The front wheel of a crawler track turns on this fixed shaft. Track tension pulls it horizontally rearward: 75 kN at full reverse torque and 100 kN when a stone is trapped.

Measured from the middle, both sides alike:

- bronze bushes, 45 mm bore, between 12 and 44 mm; the bore closes 0.05 mm when pressed, and 0.08 mm of play must remain
- a pressed-on seal collar, 44.82 mm bore, with an end cap from 67 to 73 mm that has a 36.5 mm hole, chamfered 1 mm on the side toward the middle
- a 20 mm thick support block centred at 83 mm, with a 36 mm bore and an M10 tapped hole running into that bore from the front

The shaft must not turn or creep sideways. Oil goes in after assembly, to the space between the bushes, and stays there. Yearly quantity: 300.

At 100 kN each end carries 50 kN, about 55 mm from the middle of its bush. That bends the shaft with 2,750 N m, or 310 MPa at 44.87 mm diameter. Quenched and tempered 42CrMo4 takes it and gives a hard, ground running surface.

At 67 mm the shaft steps down to 35.92 mm spigots, which slide into the blocks and give the collars a shoulder. The moment there is 50 kN x 16 mm = 800 N m, or 176 MPa, and a 1 mm root radius eases the corner.

Each spigot has an 11 mm wide spot on its front, cut flat 15 mm from the axis. A set screw in the block's tapped hole stands in it and stops both turning and creep.

The spots also fix the angle of the oil hole. An 8.5 mm bore runs in from one end, closed by an M10 plug, and its 5 mm outlet stands vertical. Horizontal pull puts no bending stress there.

CAD program (CadQuery, mm):

```python
"""Idler shaft. The set screws' spots keep the oil hole upright, where the track's pull doesn't bend the shaft.

z runs along the shaft from its middle, -x is the front, and y is vertical on the machine.
"""

from math import radians, tan
import cadquery as cq

PRESS = 0.05
RUN = 0.08
JOURNAL_PLAY = RUN + PRESS             # a bush closes by its press fit
JOURNAL_D = 45
SHAFT_D = JOURNAL_D - JOURNAL_PLAY
SEAL_W = 22.5
RECESS_Y = 44.5
SEAL_CUP_Y = RECESS_Y + SEAL_W
COLLAR_WALL = 6
COLLAR_Y = SEAL_CUP_Y + COLLAR_WALL
IDLER_SPIGOT_D = 36
SPIGOT_ROOT_R = 1
PLUG_D = 10
PLUG_TAP_DEPTH = 13
OIL_HOLE_D = 8.5
OIL_CROSS_D = 5
BLOCK_T = 20
BLOCK_Y = COLLAR_Y + BLOCK_T / 2
IDLER_END_Y = BLOCK_Y + BLOCK_T / 2 - 1
SET_SPOT_D = 11
SET_SPOT_R = 15


def drilled(d, start, depth):
    """A hole down along z with the drill's point."""
    end = start - depth
    return (
        cq.Workplane("XZ")
        .polyline([(0, start), (d / 2, start), (d / 2, end), (0, end - d / 2 * tan(radians(20)))])
        .close()
        .revolve(360, (0, 0), (0, 1))
    )


def is_spigot_root(edge):
    return (
        edge.geomType() == "CIRCLE"
        and abs(abs(edge.Center().z) - SEAL_CUP_Y) < 0.01
        and edge.radius() < IDLER_SPIGOT_D / 2
    )


# one diameter under bushes and collars, then the spigot
spigots = cq.Workplane("XY").cylinder(2 * IDLER_END_Y, (IDLER_SPIGOT_D - RUN) / 2).edges("%CIRCLE").chamfer(1)
shaft = (
    cq.Workplane("XY")
    .cylinder(2 * SEAL_CUP_Y, SHAFT_D / 2)
    .edges("%CIRCLE")
    .chamfer(1)
    .union(spigots)
    .edges()
    .filter(is_spigot_root)
    .fillet(SPIGOT_ROOT_R)
)

oil_cross = cq.Workplane("XZ").circle(OIL_CROSS_D / 2).extrude(JOURNAL_D / 2)
set_spots = (
    cq.Workplane("YZ", origin=(-SET_SPOT_R, 0, 0))
    .pushPoints([(0, -BLOCK_Y), (0, BLOCK_Y)])
    .circle(SET_SPOT_D / 2)
    .extrude(-SET_SPOT_R)
)

result = (
    shaft
    .cut(drilled(PLUG_D, IDLER_END_Y, PLUG_TAP_DEPTH))
    .cut(drilled(OIL_HOLE_D, IDLER_END_Y, IDLER_END_Y + OIL_CROSS_D))
    .cut(oil_cross)
    .cut(set_spots)
)
```
